Two short whip aerials stand side by side on the flat roof of a field robot, a 4 mm aluminium sheet that may be tapped. The datum is the roof's top face, midway between two cable holes 34 mm apart. Each hole has a rubber grommet 16 mm across that stands 2 mm proud, and a 4 mm cable comes up through it. Each aerial has a foot 9.8 mm thick and 24 mm long, which must enter its holder 100 mm above the roof, over its own cable hole. The whip ends 60 mm higher. A branch may push its tip sideways with 50 N. Sun and dust reach it all season. Ten a year are wanted.

Ten pieces with inner cable ducts suit printing, and PETG stands outdoor use. A base of 76 × 90 × 34 mm spreads the load on the roof, and two M4 screws 68 mm apart hold it from above through sunk holes.

Two posts of 20 × 22 mm rise to 100 mm. Each has a 10 mm socket 24 mm deep, with room for a film of silicone round the aerial's foot, and a 6 mm duct below it. Under the base, a cone clears each grommet. Its flank leans 43° from upright, so it prints without support.

Printed upright, the posts are loaded across their layers. A push of 50 N at the tip gives 50 × 126 = 6.3 N m where a post leaves the base, or about 5 MPa, which is low even for the bond between layers.

The part in FreeCAD (millimetres):

```python
"""Aerial fork."""

import FreeCAD as App
import Part
from FreeCAD import Vector

Z = Vector(0, 0, 1)
SIDES = (-1, 1)
CLEAR = {3: 3.4, 4: 4.5, 5: 5.5, 6: 6.6, 8: 9, 10: 11, 12: 13.5}
HOLDER_SCREWS = (-34, 34)
FORK_SPAN = 17
GROMMET_D = 16


def block(xs, ys, zs, r):
    """A rectangle between limits, with round corners, extruded along z."""
    box = Part.makeBox(xs[1] - xs[0], ys[1] - ys[0], zs[1] - zs[0], Vector(xs[0], ys[0], zs[0]))
    uprights = [e for e in box.Edges if abs(e.tangentAt(e.FirstParameter).z) > 0.99]
    return box.makeFillet(r, uprights)


def about(size):
    return -size / 2, size / 2


def holes(shape, d, points, way, length):
    return shape.cut([Part.makeCylinder(d / 2, length, Vector(*p), way) for p in points])


def aerial_holder(leads):
    holder = block(about(76), about(90), (0, 34), r=16)
    holder = holder.makeFillet(9, [e for e in holder.Edges if e.CenterOfMass.z > 33.9])
    holder = holes(holder, CLEAR[4], [(0, y, 0) for y in HOLDER_SCREWS], Z, 34)
    holder = holes(holder, 8.5, [(0, y, 8) for y in HOLDER_SCREWS], Z, 34)
    return holder.cut([Part.makeCone(GROMMET_D / 2 + 2.5, 2, 9, Vector(x, 0, 0)) for x in leads])


fork = aerial_holder([s * FORK_SPAN for s in SIDES])
fork = fork.fuse([
    block((s * FORK_SPAN - 10, s * FORK_SPAN + 10), about(22), (30, 100), r=5) for s in SIDES
]).removeSplitter()
fork = holes(fork, 10, [(s * FORK_SPAN, 0, 100) for s in SIDES], -Z, 24)
fork = holes(fork, 6, [(s * FORK_SPAN, 0, 0) for s in SIDES], Z, 76)

result = fork.removeSplitter()
Part.show(result)
```
